A longboard's steering arm ends in a metal stem that turns in a socket under the deck. This part lines that socket and takes the wear. Datum: the socket's mouth.

- Socket: drilled in aluminium, 16 mm across, parallel for 8 mm, then a 118° drill point.
- Stem: 12 mm across with a full ball end, its tip 8 mm below the mouth. It turns 28.5° each way about its own axis and tilts slightly as the steering flexes.
- Load with the whole rider over one truck: about 710 N along the stem into the socket and 420 N sideways. With the rider along one edge: about 1,200 N sideways.
- It must stay in the socket when the stem is taken out, yet come out by hand tools when worn.
- Rain and grit, -10 to 50 °C, no regular greasing.
- 100,000 a year.

A wearing liner that must also give a little suits polyurethane, injection moulded and gated at its rim.

The outside copies the drilled hole, 16.1 mm across with a 118° point, so the thrust spreads over the drilled cone. The corner before the point is rounded to 3 mm. A ring at the mouth swells to 16.5 mm over 2 mm of length. Squeezed into the 16 mm socket, it holds the cup without glue, and a worn one can be prised out.

The bore is moulded at 12.4 mm. Pressed into the socket, the cup closes to a bore of about 12.3 mm, which leaves about 0.15 mm round the stem for turning and slight tilt. It ends in a 6.2 mm radius hemisphere whose bottom lies 8 mm down, where the stem's tip lands. The mouth flares to 12.9 mm, by as much as the ring is squeezed, so that the ring doesn't pinch the stem once the cup is pressed in. The stem's ball end guides itself in, and nothing undercuts the core pin. The side wall is about 1.8 mm; its wear under 1,200 N is to be tested. The bottom is thicker, where the thrust arrives.

The model, in FreeCAD:

```python
"""Pivot cup, with its mouth at z = 0 and its bottom toward +z.

STEM_TIP and CUP_MOUTH are measured along the stem from a point on the steering arm; only their difference, the tip's depth in the cup, counts here.
"""

from math import radians, tan
import FreeCAD as App
import Part
from FreeCAD import Vector

STEM_TIP = 38
SOCKET_D, CUP_D, CUP_BORE, CUP_MOUTH, CUP_L = 16, 16.1, 12.4, 30, 8
BARB_D, BARB_L = 16.5, 2  # ring at the cup's mouth that keeps it in its socket


def pivot_socket(d):
    """The drilled seat of the pivot cup, which is also the cup's outside."""
    bore = Part.makeCylinder(d / 2, CUP_L)
    tip = Part.makeCone(d / 2, 0, d / 2 / tan(radians(59)), Vector(0, 0, CUP_L))
    return bore.fuse(tip)


socket = pivot_socket(CUP_D)
centre = STEM_TIP - CUP_MOUTH - CUP_BORE / 2
shoulder = [e for e in socket.Edges if all(abs(v.Z - CUP_L) < 1e-6 for v in e.Vertexes)]
cup = (
    socket.makeFillet(3, shoulder)
    .fuse(Part.makeCone(BARB_D / 2, CUP_D / 2, BARB_L))
    .cut(Part.makeCone((CUP_BORE + BARB_D - SOCKET_D) / 2, CUP_BORE / 2, BARB_L))
    .cut(Part.makeSphere(CUP_BORE / 2, Vector(0, 0, centre)))
    .removeSplitter()
)

result = cup
Part.show(result)
```
